- Driven wheel of the toothed belt that turns a rotary evaporator's hub. Millimetres run outward from the face of the hub's bearing.
- Hub: 35.01 across at the bearing's face, tapering to 34.91 at 1 and beyond. A 4 x 4 x 14 key with round ends lies from 3 to 17 and stands up to 19 from the axis. A circlip sits at 20.
- Bearing: the inner ring, 43.6 across, turns with the hub; the outer ring stands still.
- Fixed plate: 3 thick, with a 54 hole. Its screw heads rise to 7, no nearer the axis than 34.5.
- Belt: HTD 3M, 288 long, 6 wide, centred at 12. It is slipped on from the circlip's side. The motor's pulley has 20 teeth and a flange on each side.
- Motor: 950 rpm, 0.25 Nm. The hub must reach 300 rpm.
- Runs dry in a closed housing.
- Yearly need: 3,000.

To bring 950 rpm down to just over 300, the wheel has 60 teeth: 950 x 20 / 60 = 317 rpm, and the torque rises to 0.75 Nm.

It is moulded in acetal, which forms the teeth and keyway at once and runs dry against the belt. The bore is then turned to 34.95 mm, so that the wheel runs true on the hub. A sharp edge would catch on the hub's taper, which is up to 0.06 mm thicker than the bore over the first 0.6 mm from the bearing. That end of the bore therefore has a 1 mm x 45° chamfer, turned in the same set-up.

- The boss is 20 mm long and fills the space between bearing and circlip. At 41.2 mm across it touches only the inner ring, and it passes through the plate's hole.
- The key pushes with 0.75 Nm / 17.5 mm = 43 N. Its round ends leave 10 mm of straight flank, and the keyway's draft opens by 0.1 mm along that, so the key bears mainly at the end toward the bearing. Even on 1.5 x 2 mm that is 14 MPa, and acetal yields at about 65 MPa.
- The rim is 8 mm wide for the 6 mm belt. It has one flange, toward the plate; the belt slips on from the open side, and the motor pulley's two flanges guide it.
- A 2.5 mm web joins rim and boss, each about 3 mm thick, so the moulding cools evenly.

The model, in CadQuery:

```python
"""Hub pulley. Z runs outward along the hub's axis; the bearing's face lies at Z = 28."""

from math import radians, tan
import cadquery as cq

CARRIER_X = (-54, 28)
KEY_W = 4
CIRCLIP_X = 48
PULLEY_BORE = 34.95
BORE_CHAMFER = 1  # clears the hub's taper beside the bearing
BELT_X = 40
TEETH = (60, 20)
PULLEY_R = (28.3, 9.2)

r, first, last = PULLEY_R[0], BELT_X - 4, BELT_X + 4
length = CIRCLIP_X - CARRIER_X[1]

pulley = (
    cq.Workplane("XZ")
    .polyline([
        (PULLEY_BORE / 2, CARRIER_X[1] + BORE_CHAMFER), (PULLEY_BORE / 2 + BORE_CHAMFER, CARRIER_X[1]),
        (20.6, CARRIER_X[1]), (20.7, first - 1.5),
        (r + 2, first - 1.5), (r + 2, first), (r, first), (r, last), (r - 3.1, last),
        (r - 3.3, first + 1), (20.8, first + 1), (20.6, CIRCLIP_X), (PULLEY_BORE / 2, CIRCLIP_X),
    ])
    .close()
    .revolve(360, (0, 0, 0), (0, 1, 0))
)

# HTD grooves drawn as plain arcs
grooves = (
    cq.Workplane("XY", origin=(0, 0, first))
    .polarArray(r - 0.25, 0, 360, TEETH[0])
    .circle(0.95)
    .extrude(last - first)
)

# The keyway widens by its draft
draft = length * tan(radians(0.55))
keyway = (
    cq.Workplane("XY", origin=(17.5, 0, CARRIER_X[1]))
    .rect(3.4, KEY_W)
    .workplane(offset=length)
    .rect(3.4 + 2 * draft, KEY_W + 2 * draft)
    .loft(ruled=True)
)

result = pulley.cut(grooves).cut(keyway)
```
